- One pattern of rib ties two upright side rails together at six places in a cleaning robot's frame.
- The rails' inner faces are 480 mm apart; datum is the middle between them.
- Three ribs tie the rails near the wheel axles. One of them takes about 0.9 kN in compression.
- Those near the axles pass upright gearbox faces, the nearest 7 mm from the rib's mid-plane.
- Two lie under a platform, below roof posts. Each post may press down with 400 N at mid-span if somebody leans on the roof.
- One stands on the floor plate and stops a 39 kg battery from sliding back.
- One near the axles also carries a hose clamp with two M6 bolts, 174 and 226 mm to the left of the middle, at one height.
- Splashed with water and detergent.
- 1,200 a year.

Six places with one span call for one flat bar, so that nobody can weld in the wrong one. It is 480 × 30 × 5 mm, laser-cut from S235, welded to the rails and powder coated with the frame.

Compression decides the thickness. With pinned ends a 30 × 5 mm bar buckles at about 2.8 kN, three times the 0.9 kN load, and welded ends raise that. Half its thickness is 2.5 mm, which leaves 4.5 mm to the nearest gearbox.

Under a roof post, 400 N at mid-span gives 48 Nm. The rib on edge takes this at 64 MPa, without counting the platform's help.

Every rib has the two 6.6 mm holes for the hose clamp at half its height, though only one uses them. The holes cost less than a second part number. They lie at one end only, so the rib that carries the clamp must be welded in with them to the left; turned end for end, it leaves the clamp without holes.

The model, in FreeCAD:

```python
"""Cross rib."""

import FreeCAD as App
import Part
from FreeCAD import Vector

CLEAR = {3: 3.4, 4: 4.5, 5: 5.5, 6: 6.6, 8: 9, 10: 11, 22: 22.3}
RAIL_X = 240
BLOWER_AT = (128, 708)
CLAMP_PITCH = 52  # DIN 3015-1, group 5
EXHAUST_SHIFT = (72, -54)

TAILPIPE_X = BLOWER_AT[0] + EXHAUST_SHIFT[0]
CLAMP_BOLTS = [Vector(TAILPIPE_X + s * CLAMP_PITCH / 2, -5, -15) for s in (-1, 1)]

rib = Part.makeBox(2 * RAIL_X, 5, 30, Vector(-RAIL_X, -2.5, -30))
rib = rib.cut([Part.makeCylinder(CLEAR[6] / 2, 10, p, Vector(0, 1, 0)) for p in CLAMP_BOLTS])  # one of the ribs carries the exhaust hose's clamp

result = rib
Part.show(result)
```
